This is the lower half of a toy car's front module, which holds the steering. 50,000 are needed a year, for dry indoor use.

Datum: front axle x = 0 (forward positive), centreline y = 0, floor z = 0; mm.
- The upper half meets it at z = 60. Screws join them at (10, ±54) and (-34, 10), at z = 52.
- Steering knuckles turn at (0, ±66). Their 5.4 mm lower pegs reach down from z = 42.8 to 36.5. Each pushes outward with 110 N.
- Motor: 20 mm across, 15 mm over its flats, 25 mm long; axis along x at y = -8, z = 45, front face at x = -3.5. A 6 mm boss stands out in front, and a 10 mm one, 2 mm high, behind. Its leads leave on the right at (-32, z 60).
- Gear pin: 2 mm, along x at y = 0, z = 60, from x = -2.6 to 29.4. Its gear, 30.5 mm across, turns at x = 1.6 to 5.6, and the gear's pinion runs on to x = 12.6.
- Rack: x = 8 to 14, z = 52.5 to 55.5. It passes out at both sides and must be stopped at 5.6 mm of travel; its shoulders stand at y = ±12.6. Between them it reaches forward to x = 25.
- Centring spring: 20 mm long, 7 mm across, along y at x = 19.5, z = 54.
- The body's fork, 41.6 mm wide inside, pivots on a 4 mm pin at (-23, z 60). Its bosses round the pin stand 40.8 mm apart.
- A link's 4 mm pin enters from the right at (-34.5, z 47.5).
- The front wing screws on from below at (9, ±11).

The piece must place a motor, a gear pin, a rack and two steering pivots relative to each other, so I make it one moulding. ABS holds size well and suits 50,000 a year.

It is an open tub, 40 mm wide at the joint, with a 1.8 mm floor. Motor, gear, rack, spring and knuckles drop in from above. The joint runs through the gear pin and the fork's pivot, so each half holds half of each bore. Cross ribs rise from the floor as cradles for motor, spring and pins. The side walls stop the rack's shoulders.

Two 3 mm wishbones reach out to the knuckles, with upright flanges to stiffen them. Each ends in a 9.2 mm boss with a 5.6 mm bore. The 110 N acts about 6.5 mm above the boss's root: 715 N mm on a section modulus of about 66 mm³ gives 11 MPa.

The tool opens up and down. The bores at the joint are open above, so only the link pin's needs a slide. Radii of 0.9 mm relieve the wishbones' roots and most of the tub's ribs. The knuckles' bosses carry their 11 MPa at the root, so they have a 0.6 mm radius there on the side toward the tub, where the load pulls. By the handbook's chart for a shouldered shaft, the peak is then about double, some 22 MPa; a root sharp to 0.1 mm would more than triple it, to over 33 MPa, close to where ABS yields. On the far side, which the load presses, the wishbone ends at the boss and the root stays sharp. The screws' posts, the link pin's block and the rib behind the motor are still drawn with sharp roots.

CAD program (build123d, mm):

```python
"""Front housing lower."""

import math
from functools import cache
from build123d import *

WALL, DRAFT, PIN_DRAFT = 1.8, 1.0, 0.6
PILOT = 2.0
CLEAR = 2.9
POST = 5.4
WELL = 5.6
WELL_FLOOR = 1.8
EYE_BORE = 5.7
HINGE_PIN = 4.0
GEAR_PIN = 2.0
PLAY = 0.25
PRESS = 0.06
CORNER = WALL / 2
ROOT = 0.6  # radius at the roots of the knuckles' bosses
LEFT, RIGHT = 1, -1
SIDES = (RIGHT, LEFT)
TYRE_D = 95
AXLE_Z = TYRE_D / 2
KINGPIN_Y = 66
FOOT = (-23, 60)  # x, z of the pivot of the body's fork
FRONT_LINK_PEGS = ((-10.5, -6.5), (-11.5, -12.5))  # the link's two pegs, each from its own pivot; the second is the link pin in this piece, from FOOT
ROD_Y = 21


def polar(origin, radius, angle):
    return (origin[0] + radius * math.cos(math.radians(angle)), origin[1] + radius * math.sin(math.radians(angle)))


def plus(a, b):
    return (a[0] + b[0], a[1] + b[1])


FINE_MODULE = 0.5
MODULE = 0.6
STEER_PINION = 8
STEER_WHEEL = 60


def centres(a, b, module=MODULE):
    return module * (a + b) / 2


STEER_GEAR = (0, FOOT[1])
STEER_MOTOR = polar(STEER_GEAR, centres(STEER_PINION, STEER_WHEEL, FINE_MODULE), 242)
STEER_MOTOR_X = -3.5
MOTOR_130 = dict(d=20, length=25, boss=6, shaft=9.5, flats=15)
ADD, CUT, KEEP = Mode.ADD, Mode.SUBTRACT, Mode.INTERSECT


def across(axis, level):
    """The sketch plane square to an axis: x takes (y, z), y takes (x, z), z takes (x, y)."""
    return {"x": Plane((level, 0, 0), (0, 1, 0), (1, 0, 0)), "y": Plane((0, level, 0), (1, 0, 0), (0, -1, 0)), "z": Plane((0, 0, level), (1, 0, 0), (0, 0, 1))}[axis]


def outline(*corners):
    """A sketch through corners (u, v) or (u, v, radius). Like every sketch here, it can be drawn inset."""
    def sketch(inset=0.0):
        points = [Vector(c[0], c[1]) for c in corners]
        sense = math.copysign(1, sum(a.cross(b).Z for a, b in zip(points, points[1:] + points[:1])))
        stops = []
        for k, corner in enumerate(corners):
            a, b = (points[k] - points[k - 1]).normalized(), (points[(k + 1) % len(points)] - points[k]).normalized()
            at = points[k] + Vector(-a.Y - b.Y, a.X + b.X) * (sense * inset / (1 + a.dot(b)))
            if len(corner) == 2:
                stops.append([at])
                continue
            radius = max(corner[2] - inset * math.copysign(1, sense * a.cross(b).Z), 0.3)
            half = math.radians(a.get_angle(b)) / 2
            stops.append([at - a * radius * math.tan(half), at + (b - a).normalized() * radius * (1 / math.cos(half) - 1), at + b * radius * math.tan(half)])
        return joined(stops)
    return sketch


def joined(stops):
    edges = []
    for stop, following in zip(stops, stops[1:] + stops[:1]):
        edges += [Edge.make_three_point_arc(*stop)] if len(stop) == 3 else []
        edges.append(Edge.make_line(stop[-1], following[0]))
    return Face(Wire(edges))


def disc(at, d):
    return lambda inset=0.0: Face(Wire.make_circle(d / 2 - inset, Plane((at[0], at[1], 0))))


def box(u0, u1, v0, v1, *radius):
    return outline((u0, v0, *radius), (u1, v0, *radius), (u1, v1, *radius), (u0, v1, *radius))


def sided(corners, side):
    return outline(*[(c[0], side * c[1], *c[2:]) for c in corners])


def pad(sketches, axis, start, end, draft=DRAFT, inset=0.0, edge=0.0, mode=ADD):
    """Extrudes sketches along an axis. They shrink toward the end by the draft; edge chamfers that end."""
    depth, slope = abs(end - start), math.tan(math.radians(draft))
    levels = [(start, inset), (end, inset + slope * depth + edge)]
    if edge:
        levels = [levels[0], (end - math.copysign(edge, end - start), inset + slope * (depth - edge)), levels[1]]
    sketches = sketches if isinstance(sketches, list) else [sketches]
    add([Solid.make_loft([across(axis, level) * sketch(by).outer_wire() for level, by in levels], ruled=True) for sketch in sketches], mode=mode)


def slab(sketches, axis, start, end, inset=0.0, mode=ADD):
    """Extrudes without draft: across the pull of the mould, or no deeper than a wall."""
    way = {"x": Vector(1, 0, 0), "y": Vector(0, 1, 0), "z": Vector(0, 0, 1)}[axis] * (end - start)
    sketches = sketches if isinstance(sketches, list) else [sketches]
    add([Solid.extrude(across(axis, start) * sketch(inset), way) for sketch in sketches], mode=mode)


def round_corners(piece, where, radius=CORNER, hollow=False):
    """Fillets the sharp inside corners whose middle lies where it is asked; on a hollow that is still to be cut, these are its outer edges."""
    first, corners = {}, []
    for face in piece.faces():
        for edge in face.edges().filter_by(lambda edge: edge.length > 0.01 and where(edge @ 0.5)):
            normal = face.normal_at(edge @ 0.5)
            if edge in first and normal.cross(first[edge]).dot(edge % 0.5) * (1 if hollow else -1) > 0.5:
                corners.append(edge)
            first[edge] = normal
    fillet(corners, radius)


def boss(places, d, axis, root, tip, mode=ADD, draft=PIN_DRAFT, edge=0.0):
    """Round bosses, d at the tip and drafted toward the root; cut, they are cored wells, d at the floor."""
    grown = d + 2 * abs(tip - root) * math.tan(math.radians(draft))
    pad([disc(at, grown) for at in places], axis, root, tip, draft, edge=edge, mode=mode)


def bores(places, d, axis, start, end):
    """Straight holes, which are short or lie in the parting."""
    slab([disc(at, d) for at in places], axis, start, end, mode=CUT)


def holes(places, d, axis, mouth, floor):
    boss(places, d, axis, mouth, floor, CUT)


def pilots(places, axis, mouth, floor, d=PILOT):
    pad([disc(at, d) for at in places], axis, mouth, floor, PIN_DRAFT, mode=CUT)


def screw_posts(places, axis, root, tip, pilot=PILOT):
    """A tall post is cored from behind as well."""
    back, tall = math.copysign(1, root - tip), abs(tip - root) > 18
    boss(places, POST, axis, root, tip)
    pilots(places, axis, tip, tip + back * 10 if tall else root - back * 0.8, pilot)
    if tall:
        holes(places, 2.8, axis, root + back * 3, tip + back * 10)


def screw_wells(places, axis, face, foot, spigot=1.2, draft=PIN_DRAFT):
    """Tubes from an outer face down to the posts that they centre on; the screw's head sits on their floor."""
    out = math.copysign(1, face - foot)
    boss(places, WELL + 2.8, axis, face - out * 0.9, foot - out * spigot, ADD, draft)
    with BuildPart(mode=Mode.PRIVATE) as wells:
        boss(places, WELL, axis, face + out * 8, foot + out * WELL_FLOOR, ADD, draft)
        slab([disc(at, CLEAR) for at in places], axis, foot + out * 2, foot - out)
        if spigot:
            slab([disc(at, POST + 0.3) for at in places], axis, foot, foot - out * 2)
    add(wells.part, mode=CUT)


KNUCKLE_HUB = 4.7
NOSE_HALF, NOSE_FRONT, NOSE_FLOOR, SPLIT_Z = 20, 32, 30, FOOT[1]
WISHBONE = [(2, 15), (28, 15), (27, 42), (4.5, 69), (0, 71.5, 4), (-5.5, 68, 3), (-5, 62), (2, 49)]
WISHBONE_POST, NOSE_POST, NOSE_POST_Z, WING_SCREW = (10, 54), (-34, 10), 52, (9, 11)
RACK_Z = 52.5
RACK_THICK = 3
RACK_X = (8, 14)
CENTRING = dict(wire=0.5, outer=7, coils=13, free=43, fitted=20, x=19.5)
LINK_PIN = (-23, 10)
WISHBONE_THICK, STEER_PIN = 3, (-2.6, 32)  # where the gear's pin starts, and its length


@cache
def make_front_lower():
    ends, side_view = (-60, NOSE_FRONT + 0.3, -NOSE_HALF - 0.3, NOSE_HALF + 0.3), outline((40, 70), (40, NOSE_FLOOR), (-40.2, NOSE_FLOOR, 6), (-49, 45), (-56.4, 70))
    posts = [(WISHBONE_POST[0], side * WISHBONE_POST[1]) for side in SIDES]
    kingpins = [(0, side * KINGPIN_Y) for side in SIDES]
    floor, reach, (motor_y, motor_z) = NOSE_FLOOR + 1, CENTRING["fitted"] / 2, STEER_MOTOR
    with BuildPart(mode=Mode.PRIVATE) as room:
        pad(box(*ends), "z", SPLIT_Z, floor, PIN_DRAFT, inset=2)
        slab(side_view, "y", -30, 30, inset=WALL, mode=KEEP)
    with BuildPart() as tub:
        pad(box(*ends, 2), "z", NOSE_FLOOR, SPLIT_Z, PIN_DRAFT)
        slab(side_view, "y", -30, 30, mode=KEEP)
        slab([sided(WISHBONE, side) for side in SIDES], "z", NOSE_FLOOR, NOSE_FLOOR + WISHBONE_THICK)
        pad([sided([(25, 19), (26.8, 19), (25.8, 41.5), (4, 67.5), (2.6, 66.4), (24, 40.8)], side) for side in SIDES], "z", NOSE_FLOOR + 2, 39)
        round_corners(tub, lambda at: at.Z < NOSE_FLOOR + 4 and at.X < (25.7 if abs(at.Y) < 41 else 13.9))  # the wishbones' roots, and behind their flanges
        add(room.part, mode=CUT)
        # Cradle of the steering motor, seats of the gear's pin, the centring spring and the foot pin
        pad([box(STEER_MOTOR_X - 0.1, STEER_MOTOR_X + 2.4, -19, 19), box(26.4, 31, -3, 3), box(-2.6, 1.4, -2.2, 2.2)], "z", floor, SPLIT_Z, PIN_DRAFT)
        pad(box(-10.9, -9.1, -19, 4), "z", floor, 48, PIN_DRAFT)
        pad([box(15.5, 23.5, side * (reach - 0.2), side * (reach + 2)) for side in SIDES], "z", floor, RACK_Z - PLAY, PIN_DRAFT)
        pad(box(18.6, 20.4, -reach - 1, reach + 1), "z", floor, RACK_Z + RACK_THICK / 2 - CENTRING["outer"] / 2 - 0.1, PIN_DRAFT)
        pad([box(FOOT[0] - 4, FOOT[0] + 4, side * 15.8, side * 19) for side in SIDES], "z", floor, SPLIT_Z, PIN_DRAFT)
        pad(box(-22.9, -21.1, -19, 4), "z", floor, 48, PIN_DRAFT)
        round_corners(tub, lambda at: abs(at.Y) < NOSE_HALF - 1 and (at.Z < 47.5 or at.X < -45))
        boss(kingpins, 9.2, "z", floor, AXLE_Z - KNUCKLE_HUB - PLAY)
        # The radius at their roots, on the side toward the tub; it is sunk by 0.01 into boss and wishbone, so that the solids join cleanly
        r, z = 4.685, NOSE_FLOOR + WISHBONE_THICK - 0.01
        section = across("y", 0) * outline((4, z - 1), (r + 0.7, z - 1), (r + 0.7, z), (r, z, ROOT), (r, z + 0.7), (4, z + 0.7))()
        add([Pos(0, side * KINGPIN_Y, 0) * Rot(0, 0, -90 * side - 70) * revolve(section, Axis.Z, 140, mode=Mode.PRIVATE) for side in SIDES])
        holes(kingpins, EYE_BORE - 0.1, "z", AXLE_Z, NOSE_FLOOR)
        screw_posts(posts, "z", floor, NOSE_POST_Z)
        screw_wells([NOSE_POST], "z", NOSE_FLOOR, NOSE_POST_Z)  # this screw goes in from below
        wing_posts = [(WING_SCREW[0], side * WING_SCREW[1]) for side in SIDES]
        boss(wing_posts, POST, "z", floor, 38)
        pilots(wing_posts, "z", NOSE_FLOOR, 38)
        pad(box(-32.8, -30.9, -19, -3), "z", floor, 48, PIN_DRAFT)
        pad(box(-29, STEER_MOTOR_X + 0.2, motor_y - 7.8, motor_y + 7.8), "z", SPLIT_Z, motor_z - MOTOR_130["d"] / 2, 0.5, mode=CUT)
        slab(outline((motor_y - 3.5, 61), (motor_y - 3.05, motor_z - 3.05, 3), (motor_y + 3.05, motor_z - 3.05, 3), (motor_y + 3.5, 61)), "x", -4, 0, mode=CUT)
        bores([STEER_GEAR], GEAR_PIN + 0.05, "x", STEER_PIN[0] - 0.1, sum(STEER_PIN) + 0.1)
        slab(outline((RACK_X[0] - 0.5, 61), (RACK_X[0] - PLAY, RACK_Z - 0.1), (RACK_X[1] + PLAY, RACK_Z - 0.1), (RACK_X[1] + 0.5, 61)), "y", -22, 22, mode=CUT)
        bores([FOOT], HINGE_PIN + PLAY, "y", -22, 22)
        bores([(FOOT[0] - 9, SPLIT_Z)], 3.4, "y", -22, -15)  # way for the motor's leads
        link_pin = plus(FOOT, FRONT_LINK_PEGS[1])
        pad(box(link_pin[0] - 3.6, link_pin[0] + 3.6, -19, sum(LINK_PIN)), "z", floor, link_pin[1] + 3.6, PIN_DRAFT)
        holes([(link_pin[0], -16.5)], 3, "z", NOSE_FLOOR, link_pin[1] - 4)
        bores([link_pin], HINGE_PIN - PRESS, "y", -ROD_Y, sum(LINK_PIN) + 0.1)
    return tub.part


result = make_front_lower()
```
